- Lets the operator see into a wafer dryer, and holds the door's inflatable seal.
- Datum: the door's rear face, and the bowl's axis.
- Door: 180 mm porthole; four M5 screws on a 254 mm circle, on the diagonals, reach 10.5 mm past the face. Nitrogen arrives through a 4 mm port on the same circle, 30 degrees above horizontal on the left; the door holds its O-ring.
- Seal: a ring 21 mm wide, seated on 266 mm diameter against the door. It needs a wall behind it and gas from within, at 1.5 bar.
- Bowl: 286 mm bore, mouth 2 mm behind the datum. The door swings about a line 145 mm left of the axis and 10 mm in front of the datum.
- Room: a cassette handle begins 54.7 mm behind the datum.
- Deionised water; bowl wall 70 °C, nitrogen entering at up to 100 °C.
- 80 a year.

One clear disc can be both window and rear half of the seal's channel. I turn it from smoked acrylic and polish it; a mould would not pay for 80 a year.

The body is 266 mm across and 21 mm deep, the seal's seat. Behind it a lip of 278 mm, 4 mm thick, forms the channel's rear wall, with the door as the front one. Gas at 1.5 bar pushes on the lip with 0.15 x π x (139² - 133²) = 770 N, or 190 N a screw. At its root the lip bends with about 1 MPa.

The lip stands 4 mm off the bore and clears the mouth by about 2 mm as the door swings.

The M5 threads are blind, 12 mm deep, so no screw hole opens into the wet side. The gas port meets a 3 mm cross hole that opens in the middle of the channel.

Acrylic softens near 100 °C. The window should stay close to the wall's 70 °C, which is to be tested.

CAD program (CadQuery, mm):

```python
"""Window."""

import math
import cadquery as cq


def sin(angle):
    return math.sin(math.radians(angle))


def cos(angle):
    return math.cos(math.radians(angle))


def polar(radius, *angles):
    return [(radius * cos(a), radius * sin(a)) for a in angles]


CORNERS = (45, 135, 225, 315)
PITCH = {3: 0.5, 4: 0.7, 5: 0.8, 6: 1, 8: 1.25, 10: 1.5, 12: 1.75}
WINDOW_PCD = 254
WINDOW_D, WINDOW_T, CHANNEL_D, CHANNEL_W = 278, 25, 266, 21
SEAL_PORT_ANGLE = 150
GAS_WAY = 3
PORT_D = 4
SEAL_PORT = polar(WINDOW_PCD / 2, SEAL_PORT_ANGLE)[0]


def tap_blind(body, points, m, depth):
    """Drills and taps blind holes down from z = 0."""
    return (
        body.copyWorkplane(cq.Workplane("XY"))
        .pushPoints(points)
        .hole(m, depth)
        .copyWorkplane(cq.Workplane("XY"))
        .pushPoints(points)
        .hole(m - PITCH[m], depth + 2.5 * PITCH[m])
    )


def turn(profile):
    """Revolves (radius, z) about z."""
    return cq.Workplane("XZ").polyline(profile).close().revolve(360, (0, 0, 0), (0, 1, 0))


r, floor = WINDOW_D / 2, CHANNEL_D / 2
# its lip and the door are the walls of the seal's channel
window = turn([(0, 0), (floor - 0.6, 0), (floor, -1.5), (floor, -CHANNEL_W), (r, -CHANNEL_W), (r, 2 - WINDOW_T), (r - 2, -WINDOW_T), (0, -WINDOW_T)])
window = tap_blind(window, polar(WINDOW_PCD / 2, *CORNERS), 5, 12)

seal_port = cq.Workplane("XY").pushPoints([SEAL_PORT]).circle(PORT_D / 2).extrude(-(CHANNEL_W / 2 + 2))
rim = cq.Plane(
    origin=(*polar(r, SEAL_PORT_ANGLE)[0], -CHANNEL_W / 2),
    xDir=(0, 0, 1),
    normal=(*SEAL_PORT, 0),
)
gas_way = cq.Workplane(rim).circle(GAS_WAY / 2).extrude(-(r - WINDOW_PCD / 2))

result = window.cut(seal_port).cut(gas_way)
```
